- Rotor shaft of a small outrunner motor that drives a propeller directly at up to 21,500 rpm; 6,000 a year.
- Heights in mm above the motor's mounting face.
- Two ball bearings, 6 bore and 4 wide, at 1.5 to 5.5 and 11 to 15. Their inner rings are 7.6 across. The shaft must push in and out by hand.
- Rotor bell: 6.00 bore from 17 to 20.5, fixed permanently to the shaft.
- Propeller: sits on the bell at 20.5, hub 7 high, 5.1 bore, held by an M5 lock nut 5.5 high.
- Below: an M3 × 5 screw with a 0.8 washer stops the rotor from lifting out. A 6 × 1 O-ring, squeezed to 0.8, fills the gap between the washer and the lower bearing.
- Thrust pulls upward with 25 N. Blade strikes bend the shaft.
- Outdoor air, no lubrication besides the bearings' own.

Running fits, weather and blade strikes call for a hard stainless steel, so the shaft is turned from 420. The journal is induction hardened, then ground together with the bell's seat so that both run true.

The journal is 5.99 mm, a push fit in the 6 mm bearings. The bell's seat is 6.03 mm, a press fit in its 6.00 mm bore. Between them, a 7.4 mm collar fills the space from 15 to 17 mm. It bears only on the bearing's 7.6 mm inner ring, and it takes the propeller nut's pull against the bell, so the press fit doesn't have to.

The seat ends 0.2 mm below the bell's top, so the propeller clamps on the bell and not on the shaft. A 5 mm stud for the M5 thread rises to 35.5 mm, 2.5 mm beyond the nut. The lower end is tapped M3, 6.5 mm deep, for the retaining screw. The tip has a 2.5 mm bore.

The inside corners at 15, 17 and 20.3 mm each have a radius of 0.15 mm. Blade strikes would start cracks in sharp corners, and a grinding wheel can't cut them. The radius clears the bearing's 0.2 mm chamfer and the 0.3 mm chamfer of the bell's bore, and the top one ends 0.05 mm below the propeller's underside.

The part in CadQuery (millimetres):

```python
"""Shaft."""

import cadquery as cq

TUBE_TOP = 15
BEARING_BORE = 6
JOURNAL_D = BEARING_BORE - 0.01  # a push fit: the rotor lifts off once its keeper screw is out
HUB_Z = 17
HUB_BORE = 6
SEAT_Z = 20.5
COLLAR_D = 7.4
SHAFT_Z = 0.7
SHAFT_TOP = 35.5
PROP_SHAFT_D = 5
SHAFT_TAP = 6.5
SHAFT_SHOULDER, SHAFT_TIP, TIP_BORE, TIP_DEPTH = SEAT_Z - 0.2, 0.6, 2.5, 3
LEAD = 0.3
HUB_SEAT_D = HUB_BORE + 0.03
CORNER_R = 0.15  # inside corners; clears the chamfers of the bearing and the bell, and the propeller's underside

journal, seat, stud, shoulder = JOURNAL_D / 2, HUB_SEAT_D / 2, PROP_SHAFT_D / 2, SHAFT_SHOULDER
corners = [(journal, TUBE_TOP), (seat, HUB_Z), (stud, shoulder)]  # inside corners (radius, height)

shaft = (
    cq.Workplane("XZ")
    .polyline([(0, SHAFT_Z), (journal - LEAD, SHAFT_Z), (journal, SHAFT_Z + LEAD), (journal, TUBE_TOP), (COLLAR_D / 2, TUBE_TOP), (COLLAR_D / 2, HUB_Z),
               (seat, HUB_Z), (seat, shoulder - LEAD), (seat - LEAD, shoulder), (stud, shoulder), (stud, SHAFT_TOP - SHAFT_TIP), (stud - SHAFT_TIP, SHAFT_TOP), (0, SHAFT_TOP)])
    .close()
    .revolve(360, (0, 0), (0, 1))
    .edges("%CIRCLE")
    .filter(lambda e: any(abs(e.radius() - r) < 0.001 and abs(e.Center().z - z) < 0.01 for r, z in corners))
    .fillet(CORNER_R)
)

# M3 for the keeper screw
shaft = shaft.cut(cq.Workplane("XY", origin=(0, 0, SHAFT_Z)).circle(3 / 2).extrude(SHAFT_TAP))
shaft = shaft.cut(cq.Workplane("XY", origin=(0, 0, SHAFT_Z)).circle(2.5 / 2).extrude(SHAFT_TAP + 1.5))

shaft = shaft.cut(cq.Workplane("XY", origin=(0, 0, SHAFT_TOP)).circle(TIP_BORE / 2).extrude(-TIP_DEPTH))

result = shaft
```
